Two hand-set stops on the front of a plastering machine touch the bare wall and so set how thick the coat will be.

- Each runs in a fixed sleeve. From the sleeve's mouth, the bore is threaded M16 for 35 mm, then clear at 17 mm, and closed 80 mm in.
- The trowel's edge works 122 mm ahead of the mouth. For coats of 5 to 30 mm the stop must touch the wall 127 to 152 mm ahead of it.
- It must also draw back behind the trowel's edge.
- An M16 lock nut, 15 mm thick, tightens against the mouth.
- Load: about 100 N along the axis as the machine is pushed up to the wall.
- Turned by gloved, dirty fingers, in wet mortar.
- 600 a year.

The sleeve fixes the thread, and at 100 N an M16 shank is hardly stressed, so length and grip decide the shape. I turn the screw in one piece from C45 and zinc plate it.

The shank is 160 mm long under a knob 30 mm across its corners and 16 mm thick. At the thickest coat its tip is still 24 mm inside the sleeve, with about 22 mm of full thread engaged. Screwed in to 5 mm short of the closed end, it has the knob's face 101 mm ahead of the mouth, 21 mm behind the trowel's edge.

The thread stops 20 mm below the knob, beyond where the lock nut works. The knob's front edge is rounded by 6 mm, which leaves a flat 18 mm across to bear on the wall. One turn changes the coat by 2 mm.

A smooth, round knob would miss the need for grip: wet gloves slip on it, and nothing holds the screw while the lock nut is tightened. So the knob has four flats, 24 mm across, milled along its whole 16 mm before plating; they give the fingers corners to push on and take the same spanner as the lock nut.

The part in CadQuery (millimetres):

```python
"""Thickness screw. z = 0 is under the knob, not at the sleeve's mouth; z points toward the wall."""

import cadquery as cq

GAUGE_M = 16
GAUGE_L = 160
GAUGE_KNOB = (30, 16)
GAUGE_FLATS = 24  # across the knob's flats, for the lock nut's spanner


def half_section(*points):
    """A turned profile from (radius, z) points."""
    return cq.Workplane("XZ").polyline(points).close()


r, (knob_d, knob_l) = GAUGE_M / 2, GAUGE_KNOB
screw = (
    half_section((0, -GAUGE_L), (r - 1.5, -GAUGE_L), (r, 1.5 - GAUGE_L), (r, 0), (knob_d / 2, 0), (knob_d / 2, knob_l), (0, knob_l))
    .revolve(360, (0, 0, 0), (0, 1, 0))
    .faces(">Z")
    .edges()
    .fillet(6)
    .intersect(cq.Workplane("XY").box(GAUGE_FLATS, GAUGE_FLATS, 3 * GAUGE_L))  # four flats on the knob; the shank lies within them
)

result = screw
```
